- The bridge of a U-shaped yoke: it joins two side cheeks to an arm link at a powered joint.
- Datum: joint axis, running along y; the plate's inner face lies 25 mm above it.
- Cheeks: 8 mm thick, centred at y -44 and +44. Their M3 threads are at x ±4.5 on the driven one and x ±10 on the free one.
- Link: bolts to the outer face with four M3 threads at x ±5, y ±8, before the yoke is closed.
- A fixed round saddle, 20 mm in radius, lies below the middle. Its lugs rise to 27 mm above the axis and must stop the yoke 13 mm from its centre line. At one of the two joints the saddle has a lug at the rear only; forward, the plate's inner long edge stops on the flank of the saddle's foot, where the force has a lever of 20 mm about the axis.
- A 4 mm round sensor is glued in at the centre, pointing at the saddle.
- The driven cheek brings up to 6.2 N m about the joint axis.
- Two a year.

Cheeks and link meet the bridge on two parallel faces, so a flat plate does the work: 6061, 6 mm thick, cut by laser to 26 x 96 mm, then drilled and countersunk.

The 26 mm width puts the long edges 13 mm from the centre line, where they meet the saddle's lugs. At 26 mm from the axis the full torque gives a stop force of about 240 N, and on the foot, with its lever of 20 mm, about 310 N: light work for a 6 mm edge.

The four link screws enter from the inner face and are countersunk, which keeps the whole 5 mm gap to the saddle. The cheek screws come from outside, so the yoke can be closed last. A 4.1 mm hole takes the sensor.

Two 15 mm openings take out about 6 g. Beside each, two 5.5 mm strips carry the torque as a pair of 300 N forces. Bending over half the opening gives at most 70 MPa, a quarter of yield.

The model, in OpenSCAD:

```openscad
// Yoke plate.

$fn = 96;

CLEAR_3 = 3.4;  // ISO 273, medium
HOME_D = 4;
YOKE_Y = 48;
YOKE_W = 26;
YOKE_Z = 25;
YOKE_T = 6;
YOKE_HOLE_D = 15;
YOKE_HOLE_Y = 27;
CHEEK_T = 8;
CHEEK_SCREWS_X = [-4.5, 4.5];
RING_SCREWS_X = [-10, 10];
LINK_SCREWS = [for (x = [-5, 5], y = [-8, 8]) [x, y]];
LINK_SINK_D = 6.8;
CORNER_R = 1;
eps = 0.01;

yoke_screws_y = YOKE_Y - CHEEK_T / 2;
YOKE_SCREWS = concat(
    [for (x = CHEEK_SCREWS_X) [x, -yoke_screws_y]],
    [for (x = RING_SCREWS_X) [x, yoke_screws_y]]
);

module outline() {
    difference() {
        offset(r = CORNER_R)
            square([YOKE_W - 2 * CORNER_R, 2 * YOKE_Y - 2 * CORNER_R], center = true);
        for (y = [YOKE_HOLE_Y, -YOKE_HOLE_Y])
            translate([0, y]) circle(d = YOKE_HOLE_D);
    }
}

// Through holes up from z = 0; sink is a 90 degree countersink's diameter.
module drill(points, d, depth, sink = 0) {
    for (p = points)
        translate(p) {
            translate([0, 0, -eps]) cylinder(d = d, h = depth + 2 * eps);
            if (sink > 0)
                translate([0, 0, -eps])
                    cylinder(d1 = sink + 2 * eps, d2 = d, h = (sink - d) / 2 + eps);
        }
}

translate([0, 0, YOKE_Z])
    difference() {
        linear_extrude(YOKE_T) outline();
        drill(YOKE_SCREWS, CLEAR_3, YOKE_T);
        drill(LINK_SCREWS, CLEAR_3, YOKE_T, sink = LINK_SINK_D);
        drill([[0, 0]], HOME_D + 0.1, YOKE_T);
    }
```
